- Joins a round thruster motor to an underwater vehicle's frame.
- Datum: the M4 tapped hole in the side of the motor's case, plus along the shaft towards the propeller.
- Case: 40 mm across, straight from well behind the hole to +4, then curving in to a nose that ends at +12. The hole takes 6 mm of screw.
- Frame: flat face 45 mm from the shaft's axis, with two M5 bolts 38 mm apart across the shaft. Their place along the shaft is free.
- Keep clear of the propeller: 67 mm across, from +36 on.
- Loads: 45 N of thrust either way on the axis, 0.45 N m about it, and 60 N sideways in any direction at +42.
- Salt water, rinsed after use. 2,000 a year, with no tooling money for this part.

With no tool to pay for, one profile cut from 6061-T6 plate does the job: a half-round cradle, a web and a foot, all 17 mm wide, then anodised. The case drops in from the side and a single M4 × 25 screw pulls it down. The cradle's bore is 40.1 mm and set 0.05 mm off centre, so the case beds at the screw and not on the cradle's tips.

The screw comes through the foot. Its head sits in a 7.5 mm counterbore, 6 mm deep, so it stays below the frame's face; the 12.5 mm web leaves 2.5 mm of metal on each side of it.

The worst case for the foot is 60 N pulling the hub away from the frame under full thrust towards the tail. The foot heels on its rear edge and each bolt sees (60 × 47 + 45 × 45) / 17 = 285 N. Over 12.75 mm to the web, that puts 80 MPa in the 4 mm foot, far below yield. The bolt holes are 5.5 mm.

The model, in FreeCAD:

```python
"""Bracket. The origin is on the motor's axis, in the rear face."""

import FreeCAD as App
import Part
from FreeCAD import Vector

CASE_D = 40
CAN_L = 48
CAP_L = 16
MOUNT_AT = 4
BRACKET_W = 17
AXIS_HEIGHT = 45
CRADLE_D = 50
CRADLE_BORE = CASE_D + 0.1  # off centre by half its play, so that the case lies on it at the screw
WEB_T = 12.5
FOOT_L = 50
FOOT_T = 4
FOOT_FILLET = 2
CRADLE_FILLET = 3
EDGE_BREAK = 0.3
FOOT_HOLE_D = 5.5  # ISO 273 clearance for the vehicle's M5 bolts
FOOT_HOLE_PITCH = 38
SCREW_HOLE_D = 4.5
COUNTERBORE_D = 7.5
COUNTERBORE_L = 6
CASE_L = CAN_L + CAP_L
BRACKET_Z = CASE_L - BRACKET_W
SCREW_Z = CAN_L + MOUNT_AT

cradle = Part.makeCylinder(CRADLE_D / 2, BRACKET_W)
web = Part.makeBox(AXIS_HEIGHT, WEB_T, BRACKET_W, Vector(-AXIS_HEIGHT, -WEB_T / 2, 0))
foot = Part.makeBox(FOOT_T, FOOT_L, BRACKET_W, Vector(-AXIS_HEIGHT, -FOOT_L / 2, 0))
bore = Part.makeCylinder(CRADLE_BORE / 2, BRACKET_W, Vector((CRADLE_BORE - CASE_D) / 2, 0, 0))
open_side = Part.makeBox(CRADLE_D, CRADLE_D + 2, BRACKET_W, Vector(0, -CRADLE_D / 2 - 1, 0))
bracket = cradle.multiFuse([web, foot]).cut(bore).cut(open_side).removeSplitter()

# the web's roots: two at the foot, two at the cradle
for end, radius in ((slice(0, 2), FOOT_FILLET), (slice(-2, None), CRADLE_FILLET)):
    roots = [
        e for e in bracket.Edges
        if abs(e.CenterOfMass.z - BRACKET_W / 2) < 1e-4
        and abs(abs(e.CenterOfMass.y) - WEB_T / 2) < 1e-4
    ]
    roots.sort(key=lambda e: e.CenterOfMass.x)
    bracket = bracket.makeFillet(radius, roots[end])

ends = [
    e for e in bracket.Edges
    if abs(e.CenterOfMass.z) < 1e-4 or abs(e.CenterOfMass.z - BRACKET_W) < 1e-4
]
bracket = bracket.makeChamfer(EDGE_BREAK, ends)

inward = Vector(1, 0, 0)
for y in (-FOOT_HOLE_PITCH / 2, FOOT_HOLE_PITCH / 2):
    hole = Part.makeCylinder(FOOT_HOLE_D / 2, FOOT_T, Vector(-AXIS_HEIGHT, y, BRACKET_W / 2), inward)
    bracket = bracket.cut(hole)

screw_at = Vector(-AXIS_HEIGHT, 0, SCREW_Z - BRACKET_Z)
bracket = bracket.cut(Part.makeCylinder(SCREW_HOLE_D / 2, AXIS_HEIGHT, screw_at, inward))
bracket = bracket.cut(Part.makeCylinder(COUNTERBORE_D / 2, COUNTERBORE_L, screw_at, inward))

result = bracket
Part.show(result)
```
